This is the floor of a warehouse robot's frame; upright walls 428 mm apart stand on it, and it locates the lift that raises 1,000 kg. From the centre of its top face (x left, y rearward), four lift-screw housings with 60 mm spigots, 5 mm deep, stand at (±159.1, ±159.1), each pressing down with up to 7.7 kN, and a hub with a 130 mm spigot stands in the middle. Housings and hub rest on 8 mm pads welded to the plate. Four ribs, flat bars on edge 28.6 to 50.8 mm high, are welded across it from wall to wall at y = −214, −100, 99.7 and 258.8. Three posts, which set the distance of the lift motor's pinion, have 18 mm spigots that enter 2.5 mm at (119.9, 216.3), (119.9, 283.3) and (−27.1, 203.3). Drive wheels, 200 × 50 mm, turn at (±350, 0) with their axles 67 mm up, and must come 11 mm outward for removal. Castors swivel at (±312, 460) and (±200, −435), sweeping 155 mm circles at plate level. Two rockers, with the drive wheels and rear castors, and a beam with the front castors carry the robot; their pivots' seats are bolted to pads at (±312, 180) and (0, −435). The drive motors, 80 mm wide at x = ±275 and y = −140 to −302, can sink to 5 mm above the top face. A skin, 1,180 × 870 mm outside and up to 3 mm thick, is screwed down along the plate's edge and ends level with the top face; electrical units screw down on the plate with M4 to M6. 400 are needed a year, for dry indoor use.

The plate must hold the screws in place and let six wheels through. I cut it by laser from 6.35 mm S355, which welds readily to the walls; they give the bending stiffness lengthwise. Crosswise the four ribs give it: 7.7 kN at 55 mm from each wall would bend a bare strip of plate, 318 mm wide, until the screws leaned by 2.7°. The thickness takes the 5 mm spigots and gives an M6 thread six turns.

The outline lies 3 mm inside the skin's outer face. Castor openings of 172 mm leave about 8 mm round the swept circle. The wheel openings end at x = 389, 14 mm outside the tyre, so a wheel can come off its 11 mm pilot. Openings of 90 × 198 mm give the sinking motors free room.

Welding would pull finished bores out of place. The 60 and 130 mm seats are therefore milled after welding and stress relief, in one holding, with 0.5 mm lead-ins. The same holding faces the pads to their 8 mm, so that the screws stand upright, and takes the three 18 mm post seats and the hub's 8 mm dowel hole, which is reamed, since these too locate the lift. Two sets of holes are needed earlier and are cut by laser with the outline: the four of 18 mm at (±200, ±545), in which the lifting eyes' bosses stand for welding, and the four by which the frame is screwed to the mill's table. The other small holes are drilled from below in a jig.

The model, in build123d:

```python
"""Base plate.  Heights count from the ground, so its top face lies at z = 33."""

import math
from build123d import *

LENGTH, WIDTH, CORNER = 1180, 870, 100
NOSE = -LENGTH / 2
FLOOR, BASE_T = 33, 6.35  # top and thickness of the base plate
BASE_Z = FLOOR - BASE_T
SEAM = 390
SHELL_T = 3
SHELL_DRAFT = 3  # the shells' sides lean in to leave the forming tool
GROOVE_DEPTH = 20
GROOVE_WALL = NOSE + GROOVE_DEPTH + SHELL_T  # inner face of the skin, behind a groove across its ends
SIDE_SCREWS = [(409, y) for y in (-300, -110, 110, 300)]
STAY_X = 242
STAY_HOLE = 20
STAY_SCREW = (-13, STAY_HOLE)
BRACKET_Y = -430
BRACKET_HOLE = 25
FIXTURE_HOLES = [(-300, 320), (300, 320), (-150, -290), (150, -290)]  # by which the welded frame is screwed to the mill's table
EYE_AT = (200, 545)
EYE_HOLE = 18
WHEEL_OPENING, CASTER_OPENING = (226, -86, 389, 86), 172  # a wheel has room to come off its pilot
MOTOR_OPENING = (229, -308, 319, -110)  # a rocker's motor has nothing under it to strike
ARM_X = 312
ARM_T = 19.05
PIVOT_Y = 180
REAR_CASTER_Y, BEAM_Y, FRONT_CASTER_X = 460, -435, 200
SPACER_T = 15
SEAT_BOLT = 44
SEAT_DOWEL = 20
BUFFER_REACH = 46
GUARD_SCREW = (381, 127)
MODULE = 3
IDLER_TEETH = 120
SCREW_TEETH = 30
LIFT_TEETH = 24
SCREW_R, SCREW_ANGLES = MODULE * (IDLER_TEETH + SCREW_TEETH) / 2, (45, 135, 225, 315)
LIFT_R, LIFT_ANGLE = MODULE * (IDLER_TEETH + LIFT_TEETH) / 2, 78
HOUSING_D = 60
HOUSING_BOLT_D = 74
HUB_SPIGOT = 130
HUB_FOOT_D = 150
POST_SPIGOT = 18
POST_SEAT = 2.5
POSTS = [(75, 5), (75, 72), (-72, -8)]
TRAY_FOOT_SCREWS = [(-28, -508), (28, -508)]
EAR = 6
DRIVER, CONVERTER, RELAY, BLOCK = (140, 36, 90), (140, 36, 70), (120, 45, 100), (110, 56, 42)
FUSE, CONTACTOR, PRECHARGE, RESISTOR, SPEAKER = (100, 36, 30), (64, 36, 66), (70, 36, 40), (165, 30, 60), (66, 53, 32)
DRIVERS_AT = [(340, -245), (-340, -245), (-384, 250), (380, -245)]  # left wheel, right wheel, lift, turntable
CONVERTER_AT, RELAY_AT, BLOCK_AT, RESISTOR_AT = (-380, -245), (372, -430), (319, -430), (-375, -430)
FUSE_AT, CONTACTOR_AT, PRECHARGE_AT, SPEAKER_AT = (239, 330), (384, 190), (384, 290), (-322, -440)
BATTERY_Y = 422
BATTERY_SCREWS = [(-105, 114), (105, 114)]  # where a driver reaches them, behind the edge of the deck that carries the load
CHARGE_SCREW_X = 40
CHARGE_FOOT_Y = 537
CLEAR = {3: 3.4, 4: 4.5, 5: 5.5, 6: 6.6, 8: 9, 10: 11, 12: 13.5}
LEAD_IN = 0.5
SLIP = 0.02
UP, DOWN = (Align.CENTER, Align.CENTER, Align.MIN), (Align.CENTER, Align.CENTER, Align.MAX)


def polar(radius, angle):
    return radius * math.cos(math.radians(angle)), radius * math.sin(math.radians(angle))


def circle_of(diameter, count, start=0):
    return [polar(diameter / 2, start + 360 * k / count) for k in range(count)]


def square_of(pitch):
    return [(x * pitch / 2, y * pitch / 2) for x in (-1, 1) for y in (-1, 1)]


def around(centres, points):
    return [(cx + x, cy + y) for cx, cy in centres for x, y in points]


def both_ends(points):
    """The points, and the same points turned half round."""
    return [*points, *((-x, -y) for x, y in points)]


def laid(place, points):
    """Where these points of a piece lie in the plan, once it is in this place."""
    return [tuple((place * Pos(x, y)).position)[:2] for x, y in points]


def at_height(points, z):
    return [(x, y, z) for x, y in points]


def ears(case):
    return [(-case[0] / 2 - EAR, 0), (case[0] / 2 + EAR, 0)]


def window(x0, y0, x1, y1, radius, mode=Mode.SUBTRACT):
    with Locations(((x0 + x1) / 2, (y0 + y1) / 2)):
        RectangleRounded(x1 - x0, y1 - y0, radius, mode=mode)


def circles(points, diameter):
    with Locations(*points):
        Circle(diameter / 2, mode=Mode.SUBTRACT)


def rod(diameter, z0, z1, at=((0, 0),), plane=Plane.XY, mode=Mode.ADD):
    with Locations(plane), Locations(*at_height(at, z0)):
        Cylinder(diameter / 2, z1 - z0, align=UP, mode=mode)


def bore(diameter, z0, z1, at=((0, 0),), plane=Plane.XY):
    rod(diameter, z0, z1, at, plane, Mode.SUBTRACT)


def sink(diameter, plane, at=((0, 0),)):
    """Countersinks of 90 degrees in the face that this plane lies in."""
    with Locations(plane), Locations(*at):
        Cone(0, diameter / 2, diameter / 2, align=DOWN, mode=Mode.SUBTRACT)


def top_at(z):
    return Plane.XY.offset(z)


def half_width(y, inset):
    """Of the body at y: the end shells narrow by their draft."""
    return WIDTH / 2 - inset - (abs(y) - SEAM) * math.tan(math.radians(SHELL_DRAFT))


def body_plan(inset):
    end = LENGTH / 2 - inset
    side = [(half_width(y, inset), y) for y in (-end, -SEAM, SEAM, end)]
    with BuildSketch() as plan:
        Polygon(*both_ends(side), align=None)
        fillet([v for v in plan.vertices() if abs(v.Y) > SEAM + 1], CORNER - inset)
    return plan.sketch


SIDES = (1, -1)  # left, right
CASTERS = [(s * ARM_X, REAR_CASTER_Y) for s in SIDES] + [(s * FRONT_CASTER_X, BEAM_Y) for s in SIDES]
SEAT_OFFSET = ARM_T / 2 + SPACER_T
SEAT_MIDDLES = (SEAT_OFFSET + ARM_T / 2, -SEAT_OFFSET - ARM_T / 2)
SEAT_BOLTS = [(u, m) for m in SEAT_MIDDLES for u in (-SEAT_BOLT, SEAT_BOLT)]
SEAT_PINS = [(-SEAT_DOWEL, SEAT_MIDDLES[0]), (SEAT_DOWEL, SEAT_MIDDLES[0]), (0, SEAT_MIDDLES[1])]
SEAT_BUFFERS = [(-BUFFER_REACH, 0), (BUFFER_REACH, 0)]
SEAT_PADS = [*(Pos(s * ARM_X, PIVOT_Y, FLOOR) * Rot(0, 0, -90 * s) for s in SIDES), Pos(0, BEAM_Y, FLOOR) * Rot(0, 0, 180)]
SEAT_SCREWS, SEAT_DOWELS, BUFFERS = ([point for pad in SEAT_PADS for point in laid(pad, points)] for points in (SEAT_BOLTS, SEAT_PINS, SEAT_BUFFERS))
SCREWS = [polar(SCREW_R, a) for a in SCREW_ANGLES]
LIFT_PINION = polar(LIFT_R, LIFT_ANGLE)
HOUSING_SCREWS = around(SCREWS, circle_of(HOUSING_BOLT_D, 4))
MOTOR_POSTS, EYES = around([LIFT_PINION], POSTS), both_ends([(s * EYE_AT[0], EYE_AT[1]) for s in SIDES])
HUB_CLOCK = [polar(HUB_FOOT_D / 2, 22.5)]  # the dowel that clocks the hub, and with it the guides, to the screws
HUB_FOOT_SCREWS = circle_of(HUB_FOOT_D, 8)
GUARD_SCREWS = [(s * GUARD_SCREW[0], e * GUARD_SCREW[1]) for s in SIDES for e in (-1, 1)]
BRACKETS = [Pos(s * half_width(BRACKET_Y, SHELL_T), BRACKET_Y, FLOOR) * Rot(0, 0, s * (90 - SHELL_DRAFT)) for s in SIDES]
STAYS = [(s * STAY_X, GROOVE_WALL) for s in SIDES]
STAY_SCREWS = both_ends(around(STAYS, [STAY_SCREW]))
SKIN_SCREWS = both_ends([*SIDE_SCREWS, *(point for place in BRACKETS for point in laid(place, [(0, BRACKET_HOLE)]))])
FLOOR_UNITS = [(FUSE_AT, FUSE), *((at, DRIVER) for at in DRIVERS_AT), (CONVERTER_AT, CONVERTER), (RELAY_AT, RELAY), (BLOCK_AT, BLOCK), (CONTACTOR_AT, CONTACTOR),
               (PRECHARGE_AT, PRECHARGE), (RESISTOR_AT, RESISTOR)]
FLOOR_UNIT_SCREWS = [(x, y + e) for (x, y), case in FLOOR_UNITS for e, _ in ears(case)] + around([SPEAKER_AT], square_of(SPEAKER[1]))
CHARGE_FOOT_SCREWS = [(s * CHARGE_SCREW_X, CHARGE_FOOT_Y) for s in SIDES]
BASE_THREADS = {
    4: FLOOR_UNIT_SCREWS,
    5: GUARD_SCREWS + TRAY_FOOT_SCREWS + CHARGE_FOOT_SCREWS + SKIN_SCREWS + STAY_SCREWS,
    6: around([(0, BATTERY_Y)], BATTERY_SCREWS),
}
BASE_HOLES = {6: HOUSING_SCREWS, 8: HUB_FOOT_SCREWS + MOTOR_POSTS + SEAT_SCREWS + SEAT_DOWELS + BUFFERS + FIXTURE_HOLES}

with BuildPart() as plate:
    with BuildSketch(top_at(BASE_Z)):
        add(body_plan(SHELL_T))
        circles(CASTERS, CASTER_OPENING)
        for x0, y0, x1, y1 in (WHEEL_OPENING, MOTOR_OPENING):
            window(x0, y0, x1, y1, 12)
            window(-x1, y0, -x0, y1, 12)
        circles(EYES, EYE_HOLE)
        circles([(0, 0)], HUB_SPIGOT)
        circles(SCREWS, HOUSING_D)
        circles(around([SPEAKER_AT], [(0, 0), *circle_of(38, 6)]), 10)
        circles(HUB_CLOCK, 8 + SLIP)
        for size, points in BASE_THREADS.items():
            circles(points, size)
        for size, points in BASE_HOLES.items():
            circles(points, CLEAR[size])
    extrude(amount=BASE_T)
    bore(POST_SPIGOT, FLOOR - POST_SEAT, FLOOR, MOTOR_POSTS)
    sink(HUB_SPIGOT + 2 * LEAD_IN, top_at(FLOOR))
    sink(HOUSING_D + 2 * LEAD_IN, top_at(FLOOR), SCREWS)

result = plate.part
```
